The ON/OFF pointer of a switch box turns on a shaft through the box's end wall, and that shaft needs a bearing. The wall is 1.5 mm steel with a 22.2 mm hole. Depths count inward from its outer face. The shaft's journal is 15.9 mm in diameter; outside, its flange runs 0.2 mm off the wall, and inside, a lever fixed to it begins at 25 mm and is 3 mm thick. The lever's far end, 105 mm from the axis, works in a linkage and should not wander sideways by more than about 0.7 mm either way. The lever also holds the cover shut, so a 200 N tug on the cover pulls sideways on the shaft, 26.5 mm deep. The shaft swings 30°, 8,000 times, indoors. 1,500 are needed a year.

A hole in 1.5 mm sheet would let the shaft tilt, and the lever has to be held 25 mm inside anyway. One long bush does both. It starts flush with the wall's outer face and ends at 24.8 mm, 0.2 mm short of the lever, so it also limits the shaft's end play. The 16 mm bore is reamed; 0.1 mm of play over 24.8 mm moves the lever's end by 0.1 x 105 / 24.8 = 0.4 mm either way, and end play adds up to 0.2 mm.

The tug on the cover tries to tip the bush in the thin wall with 200 N x 25 mm = 5 Nm. A flange 32 mm across and 3 mm thick lies against the inside of the wall and spreads this; at its rim it comes to 5 / 0.032 = 156 N. A 22 mm spigot centres the bush in the hole, and the tube behind the flange has 3 mm walls.

It is turned from S235 bar, which welds well to the sheet through the flange, and is painted with the box. The bore must be plugged for this: a coat 0.06 mm thick would take 0.12 mm off its diameter, more than the 0.1 mm of play, and the shaft would not go in. Grease keeps the bare bore from rusting.

The model, in OpenSCAD:

```openscad
// Pointer bush.

$fn = 96;

SHEET = 1.5;
PLATE = 3;
JOURNAL = 16;
PLAY = 0.2;
BUSH_D = 22;
FLANGE_D = 32;
LEVER_Z = -28;

bore = JOURNAL;
edge = 0.3;
top = -LEVER_Z - PLATE - PLAY;

rotate_extrude()
    polygon([
        [bore / 2, 0],
        [BUSH_D / 2, 0],
        [BUSH_D / 2, SHEET],
        [FLANGE_D / 2, SHEET],
        [FLANGE_D / 2, SHEET + PLATE],
        [BUSH_D / 2, SHEET + PLATE],
        [BUSH_D / 2, top - edge],
        [BUSH_D / 2 - edge, top],
        [bore / 2, top]
    ]);
```
